A bench-top tool grinder carries its wheel head on an upright column, 300 a year, which must turn 45° each way in the base and may let the wheel give by no more than 0.01 mm under 50 N, applied 395 mm above the column's foot and 275 mm to its side. From the foot, an 80 mm bore in the base holds it up to 100 mm, where a scale is read at the front, and a fixed 10 mm screw at the rear, at 30 mm, reaches in to 36 mm radius to limit the turning and hold the column down. A lift housing, also bored 80 mm, slides with its lower end between 142 and 282 mm, guided by a 12 mm wide, 30 mm long key at the rear, centred 34 mm above that end; a fixed nut, with a 66 x 10 mm flange topped at 375 mm and a 45 mm body down to 335 mm, takes the lift screw, whose 30 mm end collar moves below it.

Stiffness sets the diameter. Over the 295 mm above the base, an 80 mm tube with a 42 mm bore bends 0.001 mm, and its twist moves the wheel 13,750 x 295 / (79,000 x 3.72 x 10⁶) x 275 = 0.004 mm. A solid 40 mm bar would give 0.07 mm in all.

The column is turned from hollow C45 bar, whose bore clears the screw's collar by 6 mm all round. The outside is ground, because it both turns in the base and guides the housing. Its 380 mm length leaves 98 mm inside the housing at full height.

A groove 12 mm wide and 70 mm in diameter takes the base's screw, so the column can turn but not lift out. Two 6 mm holes in it, 57.5° each side of the rear, take pins that meet the screw at 45°.

The keyway, 5 mm deep, runs only from 151 to 341 mm, 10 mm past the key's travel at each end. The nut's flange sits in a recess on four M5 screws. An engraved line at the front reads the scale.

The part in FreeCAD (millimetres):

```python
"""Column."""

from math import cos, radians, sin
import FreeCAD as App
import Part
from FreeCAD import Vector

UP = Vector(0, 0, 1)
DOWN = Vector(0, 0, -1)
FRONT = Vector(0, -1, 0)
BACK = Vector(0, 1, 0)
ORIGIN, SIDES = Vector(0, 0, 0), (-1, 1)
SLIP = 0.03
PITCH = {2.5: 0.45, 3: 0.5, 4: 0.7, 5: 0.8, 6: 1, 8: 1.25, 10: 1.5, 12: 1.75, 14: 2, 16: 2}
TICK_CUTTER = 1
TICK_DEPTH = 0.2
COLLAR_H = 5
COLUMN_D = 80
COLUMN_Z = (90, 470)
COLUMN_BORE = 42
BOSS_TOP = 190
COLUMN_SWING = 45
COLUMN_STOP_Z = 120
COLUMN_GROOVE, COLUMN_PIN, COLUMN_PIN_ANGLE, NUT_SEAT_D, NUT_PILOT_D = (70, 12), (6, 12), COLUMN_SWING + 12.5, 68, 45
LIFT_TRAVEL = (-90, 50)
HOUSING_Z = 322
LIFT_COLLAR_Z = 238
KEY_L = 30
KEY_W = 12
KEY_Z = 34
KEY_SHIFT = 3
LIFT_NUT_TOP = HOUSING_Z + LIFT_COLLAR_Z - COLLAR_H + LIFT_TRAVEL[0]
LIFT_NUT_L = 40
LIFT_NUT_FLANGE = 10
LIFT_NUT_CIRCLE = 56


def polar(r, angle):
    return r * cos(radians(angle)), r * sin(radians(angle))


def bolt_circle(d, count, start=0):
    return [polar(d / 2, start + 360 * k / count) for k in range(count)]


def level(points, z):
    return [Vector(x, y, z) for x, y in points]


def span(size, middle=0):
    return middle - size / 2, middle + size / 2


def lathe(points, edge):
    """Revolves an anticlockwise (r, z) outline; edge chamfers its square outer corners."""
    corners = [Vector(r, 0, z) for r, z in points]
    profile = []
    for before, here, after in zip([corners[-1], *corners], corners, [*corners[1:], corners[0]]):
        a, b = here - before, after - here
        room = min(a.Length, b.Length) > 2 * edge
        a.normalize()
        b.normalize()
        square = a.cross(b).y < -0.99
        if square and room:
            profile += [here - a * edge, here + b * edge]
        else:
            profile.append(here)
    return Part.Face(Part.makePolygon([*profile, profile[0]])).revolve(ORIGIN, UP, 360)


def holes(d, depth, places, way=DOWN):
    return [Part.makeCylinder(d / 2, depth, place, way) for place in places]


def slot(length, width, depth, at, way):
    """An upright round-ended slot, deep along way (FRONT or BACK)."""
    r, half = width / 2, (length - width) / 2
    low_left, low_right = at + Vector(-r, 0, -half), at + Vector(r, 0, -half)
    top_left, top_right = at + Vector(-r, 0, half), at + Vector(r, 0, half)
    wire = Part.Wire([
        Part.LineSegment(low_right, top_right).toShape(),
        Part.Arc(top_right, at + Vector(0, 0, half + r), top_left).toShape(),
        Part.LineSegment(top_left, low_left).toShape(),
        Part.Arc(low_left, at + Vector(0, 0, -half - r), low_right).toShape(),
    ])
    return Part.Face(wire).extrude(way * depth)


LIFT_NUT_SEAT, LIFT_NUT_SCREWS = LIFT_NUT_TOP - LIFT_NUT_FLANGE - COLUMN_Z[0], bolt_circle(LIFT_NUT_CIRCLE, 4, 45)
NUT_PILOT_Z = LIFT_NUT_SEAT + LIFT_NUT_FLANGE - LIFT_NUT_L - 2
KEYWAY_Z = [HOUSING_Z + KEY_Z - COLUMN_Z[0] + end + side * ((KEY_L + KEY_W) / 2 + KEY_SHIFT + 1) for end, side in zip(LIFT_TRAVEL, SIDES)]
COLUMN_INDEX_Z = span(9, BOSS_TOP - COLUMN_Z[0] + 6)

length, r = COLUMN_Z[1] - COLUMN_Z[0], (COLUMN_D - SLIP) / 2
floor, (low, high) = COLUMN_GROOVE[0] / 2, span(COLUMN_GROOVE[1], COLUMN_STOP_Z - COLUMN_Z[0])
groove = [(r, low), (floor, low), (floor, high), (r, high)]  # for the screw that keeps it in the base
column = lathe([(COLUMN_BORE / 2, 0), (r, 0), *groove, (r, length), (NUT_SEAT_D / 2, length), (NUT_SEAT_D / 2, LIFT_NUT_SEAT), (NUT_PILOT_D / 2, LIFT_NUT_SEAT),
                (NUT_PILOT_D / 2, NUT_PILOT_Z), (COLUMN_BORE / 2, NUT_PILOT_Z)], 1)

# Screws for the nut, stop pins and keyway at the rear, index line at the front
screws = level(LIFT_NUT_SCREWS, LIFT_NUT_SEAT)
column = column.cut(holes(5, 12, screws))
column = column.cut(holes(round(5 - PITCH[5], 1), 12 + 3 * PITCH[5], screws))  # drilled three pitches deeper
pin = Part.makeCylinder(COLUMN_PIN[0] / 2, COLUMN_PIN[1], Vector(0, COLUMN_D / 2 - 0.5, COLUMN_STOP_Z - COLUMN_Z[0]), FRONT)
column = column.cut([pin.rotated(ORIGIN, UP, side * COLUMN_PIN_ANGLE) for side in SIDES])
column = column.cut(slot(KEYWAY_Z[1] - KEYWAY_Z[0], KEY_W, 6, Vector(0, COLUMN_GROOVE[0] / 2, sum(KEYWAY_Z) / 2), BACK))
column = column.cut(slot(COLUMN_INDEX_Z[1] - COLUMN_INDEX_Z[0] + TICK_CUTTER, TICK_CUTTER, 1, Vector(0, TICK_DEPTH - COLUMN_D / 2, sum(COLUMN_INDEX_Z) / 2), FRONT))

result = column
Part.show(result)
```
